Middle layer of a two-axis wafer table: it slides along x on the base and carries the cross axis. Datum: wafer centre in x, machine centreline in y.

- Below: two 12 mm profile rails, 395 long, at y = ±110, centred on x = 30. They run in base-mounted blocks 35 long and 129 apart. At the loading end the blocks' centres stand at x = 68 and 197.
- Above: two 12 mm rails, 355 long, at x = ±154, centred on y = −34. They carry 10.6 kg.
- All rails have M3 screws every 25 mm.
- A fixed ejector head, 20 across, passes through along y = −34 from x = −102.5 to 102.5.
- The cross drive's motor foot is held by M4 at x = 186 and 224, y = 130 and 180; its idler at (182, −210) and (225, −210). The belt pulls them together with 66 N.
- The base's belt drives the plate with up to 36 N through a bracket below, held by two M4 at x = 8, y = −186 and −173.
- Four bumpers below, on M4 at x = −136 and 141, y = ±134, meet stops on the base, 36 long, 10 mm past each end of the travel.
- The cross axis's bumpers, drag chains, sensors and cable clips are screwed on too, and an earth lead by M3 in the edge at (205, 188), on bare metal.
- Sag at the loading end: 0.2 mm at most.
- Keep it light; it is accelerated at every step. 20 a year.

Overhang sets the thickness. At the loading end half of the 104 N above rests on the outer cross rail, 205 mm beyond the nearest block. Beside the window 298 mm of plate width remains, so 10 mm of aluminium bends 52 × 205³ / (3 × 69,000 × 24,800) ≈ 0.09 mm. Own weight, bending between the blocks and block play come on top; the total is to be tested.

I mill it from 12 mm 6061-T6, roughed evenly on both faces so that it stays flat, then anodise it, with a spot 8 mm across masked round the earth screw.

Each rail lies in a seat 13 mm wide and 1 mm deep. One flank of each pair's first seat is the shoulder that the master rail is pushed against. The seats run out 3.5 mm past the rail ends.

The ejector needs ±112.5 mm, and the stops act only 10 mm past the travel. A window 240 mm long would leave 7.5 mm at each end, so in an overrun the ejector would strike the plate 2.5 mm before they act. The window is therefore 250 × 108 mm: it leaves 12.5 mm at each end, and so the bumpers have 2.5 mm to give. The two cable clips at x = −135 hold their lead back to the window's end, out of the ejector's way. This guards the plate alone: a raised ejector has only 1.5 mm in the expander ring above, which these stops can't protect. How the host is to prevent that overrun is for the lead engineer to settle. The plate measures 422 × 406 mm overall and holds the seats, motor foot and idler.

The model, in FreeCAD:

```python
"""Saddle, with its underside at z = 0.

Names in y_ belong to the axis that slides along x, names in x_ to the cross axis, which slides along y.
stage, pick, y_stop, y_home and x_plug_at count x from the middle of the base, all else from the wafer's centre.
"""

import math
import FreeCAD as App
import Part
from FreeCAD import Vector

y_range = (0, 205)
x_range = (-95, 107)
stage_x, stage_y = -140, -40  # wafer centre from the middle of the base, with both axes at 0
pick_x, pick_y = stage_x + sum(y_range) / 2, stage_y + sum(x_range) / 2
lead_in = 0.4
tight, easy = -0.02, 0.02  # under- and oversize reamers: a pin is pressed into one piece and slips into the other
deck_near = -210
window_r, corner_r = 20, 7
rail_w = 12
rail_pitch = 25
rail_end = 10
seat_w, seat_depth, seat_run_out = 13, 1, 3.5
y_rail_l = 395
y_rail_x = 30
y_rail_y = (-110, 110)
x_rail_l = 355
x_rail_x = 154
x_rail_y = -34
keeper_x, keeper_reach = 142, 178.5  # a screw beside each end of the X rails keeps the blocks on while the carriage is off
bumper_d = 16
stop_size = (36, 12, 10)
y_stop_x, y_stop_y, x_stop = -35, (-134, 134), (129, -5)
trip, y_overrun, x_overrun = 1, 10, 8
saddle_t, saddle_x, saddle_y = 10, (-172, 250), (-218, 188)
saddle_step_x, saddle_step_y = 233, -86
saddle_window_x, saddle_window_y = (-125, 125), (-88, 20)  # along x the ejector needs 112.5, the overrun 10 and the bumpers' give 2.5
pulley_hub = 7.5
pulley_face = 7.2
belt_mid = pulley_hub + pulley_face / 2  # from the pulley's hub end
pulley_gap = 34  # from an idler block's outer face
y_belt_y = deck_near + pulley_gap + belt_mid
bracket_x = 8
x_idler_block_h = (25, 52)
foot_t = 8
chain_x = 218
chain_fixed_y = 54.5
chain_y = 166
chain_moving_x = 130
x_plug_at, x_plug_angle, socket_tie_x = (161, 25), 108, 30
socket_arm_screw_y = (73, 91)
flag_l = 34
home_flag_l = 120
flag_t = 3
y_flag = (-20, 86)
y_home = (-130, 64)
x_flag = (-128, 15)
junction_size = (22, 38, 7)
saddle_junction = (-95, 170)
PITCH = {3: 0.5, 4: 0.7, 5: 0.8, 6: 1, 8: 1.25}
CLEAR = {3: 3.4, 4: 4.5, 5: 5.5, 8: 9}
COUNTERBORE = {3: 6, 4: 7.5, 8: 18}
UP = Vector(0, 0, 1)
DOWN = Vector(0, 0, -1)
BACK = Vector(0, 1, 0)
RIGHT = Vector(1, 0, 0)


class Holes:
    """Like holes that open toward `out`: plain, tapped, reamed, counterbored or countersunk."""

    def __init__(self, kind, d, at, out, depth, blind=False, sink=0):
        self.kind = kind
        self.d = d
        self.at = at
        self.out = out
        self.depth = depth
        self.blind = blind
        self.sink = sink


def grid(xs, ys, z):
    return [(x, y, z) for x in xs for y in ys]


def both(v, about=0):
    return about - v, about + v


def polar(r, angle, z, about=(0, 0)):
    return about[0] + r * math.cos(math.radians(angle)), about[1] + r * math.sin(math.radians(angle)), z


def at_z(points, z):
    return [(x, y, z) for x, y, _ in points]


def rail_holes(length, middle=0):
    gaps = (length - 2 * rail_end) // rail_pitch
    return [middle + (k - gaps / 2) * rail_pitch for k in range(gaps + 1)]


def drill(part, *groups):
    """Cuts the holes into the part."""
    for h in groups:
        if h.kind == "counterbored":
            bores = [(CLEAR[h.d] / 2, h.depth), (COUNTERBORE[h.d] / 2, h.sink)]
        else:
            bores = [(h.d / 2, h.depth)]
        if h.kind == "reamed" and h.blind:
            bores.append((round(h.d) / 2 - 0.1, h.depth + 0.6))
        if h.kind == "tapped" and h.blind:
            bores.append(((h.d - PITCH[h.d]) / 2, h.depth + 2 * PITCH[h.d]))
        inward = h.out * -1
        tools = [Part.makeCylinder(r, depth, Vector(*p), inward) for p in h.at for r, depth in bores]
        if h.kind == "reamed":
            tools += [Part.makeCone(h.d / 2 + lead_in, h.d / 2 - lead_in, 2 * lead_in, Vector(*p), inward) for p in h.at]
        part = part.cut(tools)
    return part


def window(xs, ys, r, depth, z=0):
    """A block with rounded upright edges, to be cut away."""
    block = Part.makeBox(xs[1] - xs[0], ys[1] - ys[0], depth, Vector(xs[0], ys[0], z))
    return block.makeFillet(r, [e for e in block.Edges if e.BoundBox.ZLength > depth / 2])


chain_screw_off = (19, 28)
sensor_screw_off = 8
x_idler_screws = [
    Holes("counterbored", 4, [(182, -210, x_idler_block_h[0])], UP, x_idler_block_h[0], sink=12),
    Holes("counterbored", 4, [(225, -210, x_idler_block_h[1])], UP, x_idler_block_h[1], sink=14),
]
x_idler_dowel = Holes("reamed", 4 + easy, [(200, -200, 0)], DOWN, 8, True)
foot_screws = Holes("counterbored", 4, grid((186, 224), (130, 180), foot_t), UP, foot_t, sink=4.5)
foot_dowels = Holes("reamed", 4 + easy, grid([186], (143, 167), 0), DOWN, foot_t)
bracket_screw_y = (-21, -8)  # from the belt
stop_reach = stop_size[0] / 2 + bumper_d / 2
y_bumper_at = grid([y_stop_x - stage_x - end - side * (stop_reach + y_overrun) for side, end in zip((-1, 1), y_range)], y_stop_y, 0)
x_bumper_at = grid([x_stop[0]], [stage_y + x_stop[1] + end + side * (stop_reach + x_overrun) for side, end in zip((-1, 1), x_range)], saddle_t)
y_home_flag = (y_home[0] - pick_x + home_flag_l / 2, y_home[1])
x_sensor_y = [*[stage_y + x_flag[1] + end + side * (home_flag_l / 2 + trip) for side, end in zip((-1, 1), x_range)], pick_y + x_flag[1] + home_flag_l / 2]
x_sensor_ways = (1, -1, 1)  # where their leads point
flag_holes, home_flag_holes = (Holes("countersunk", 3, grid(both(length / 2 - 7), [0], 0), DOWN, flag_t) for length in (flag_l, home_flag_l))
junction_screws = Holes("countersunk", 3, grid([-5.5], both(9), junction_size[2]), UP, junction_size[2])
socket_arm_at = polar(socket_tie_x, x_plug_angle, 0, (x_plug_at[0] - stage_x, x_plug_at[1]))
y_rail_taps = Holes("tapped", 3, grid(rail_holes(y_rail_l, y_rail_x), y_rail_y, seat_depth), DOWN, 5.5, True)
x_rail_taps = Holes("tapped", 3, grid(both(x_rail_x), rail_holes(x_rail_l, x_rail_y), saddle_t - seat_depth), UP, 5.5, True)
y_bumper_taps, x_bumper_taps = Holes("tapped", 4, y_bumper_at, DOWN, saddle_t), Holes("tapped", 4, x_bumper_at, UP, saddle_t)
keeper_taps = Holes("tapped", 4, grid(both(keeper_x), both(keeper_reach, x_rail_y), saddle_t), UP, saddle_t)
bracket_screws = Holes("counterbored", 4, grid([bracket_x], [y_belt_y + y for y in bracket_screw_y], saddle_t), UP, saddle_t, sink=5)
fixed_end_taps = Holes("tapped", 3, grid([chain_x], [chain_fixed_y + y for y in chain_screw_off], saddle_t), UP, saddle_t)
saddle_edge_taps = Holes("tapped", 3, grid([saddle_step_x], (-6, 84), saddle_t / 2), RIGHT, 8, True)
saddle_earth_tap = Holes("tapped", 3, [(205, saddle_y[1], saddle_t / 2)], BACK, 8, True)
saddle_clip_taps = Holes("tapped", 3, [*grid((-10, 110), [161], saddle_t), *grid([-135], (-96, -20), saddle_t), (-90, 70, saddle_t)], UP, 7, True)
saddle_dowels = Holes("reamed", 4 + tight, at_z(x_idler_dowel.at + foot_dowels.at, saddle_t), UP, 6, True)
saddle_holes = [
    y_rail_taps, x_rail_taps, y_bumper_taps, x_bumper_taps, keeper_taps, bracket_screws, fixed_end_taps, saddle_edge_taps, saddle_earth_tap, saddle_clip_taps, saddle_dowels,
    Holes("plain", 7, [(100, y_flag[1], saddle_t)], UP, saddle_t),  # for the key to the Y limit sensor
    Holes("tapped", 4, at_z(x_idler_screws[0].at + x_idler_screws[1].at + foot_screws.at, saddle_t), UP, saddle_t),
    Holes("tapped", 3, [
        *[(x_flag[0], y + way * sensor_screw_off, saddle_t) for way, y in zip(x_sensor_ways, x_sensor_y)],
        *[(saddle_junction[0] + y, saddle_junction[1] - x, saddle_t) for x, y, _ in junction_screws.at],
    ], UP, 6.5, True),
    Holes("tapped", 3, [
        *[(at[0] + x, at[1], 0) for at, holes in ((y_flag, flag_holes), (y_home_flag, home_flag_holes)) for x, _, _ in holes.at],
        *grid([chain_moving_x + x for x in chain_screw_off], [chain_y], 0),
        *[polar(y, x_plug_angle + 90, 0, socket_arm_at) for y in socket_arm_screw_y],
    ], DOWN, 6.5, True),
]


def rail_seats():
    """Limits of the shallow seats, under and on top. One flank of each pair's first seat is the master rail's shoulder."""
    across = lambda middle, master: both(seat_w / 2, middle + master * (seat_w - rail_w) / 2)
    under = [(both(y_rail_l / 2 + seat_run_out, y_rail_x), across(y, k == 0)) for k, y in enumerate(y_rail_y)]
    on_top = [(across(x, k == 0), both(x_rail_l / 2 + seat_run_out, x_rail_y)) for k, x in enumerate((x_rail_x, -x_rail_x))]
    return under, on_top


(x0, x1), (y0, y1) = saddle_x, saddle_y
under, on_top = rail_seats()
points = [(x0, y0), (x1, y0), (x1, saddle_step_y), (saddle_step_x, saddle_step_y), (saddle_step_x, y1), (x0, y1), (x0, y0)]
saddle = Part.Face(Part.makePolygon([Vector(x, y, 0) for x, y in points])).extrude(Vector(0, 0, saddle_t))
step_corner = Vector(saddle_step_x, saddle_step_y, saddle_t / 2)
saddle = saddle.makeFillet(corner_r, [e for e in saddle.Edges if e.CenterOfMass.distanceToPoint(step_corner) < 0.01])
saddle = saddle.cut(window(saddle_window_x, saddle_window_y, window_r, saddle_t))
for z, seats in ((0, under), (saddle_t - seat_depth, on_top)):
    for xs, ys in seats:
        saddle = saddle.cut(window(xs, ys, seat_run_out, seat_depth, z))
saddle = drill(saddle, *saddle_holes)

result = saddle.removeSplitter()
Part.show(result)
```
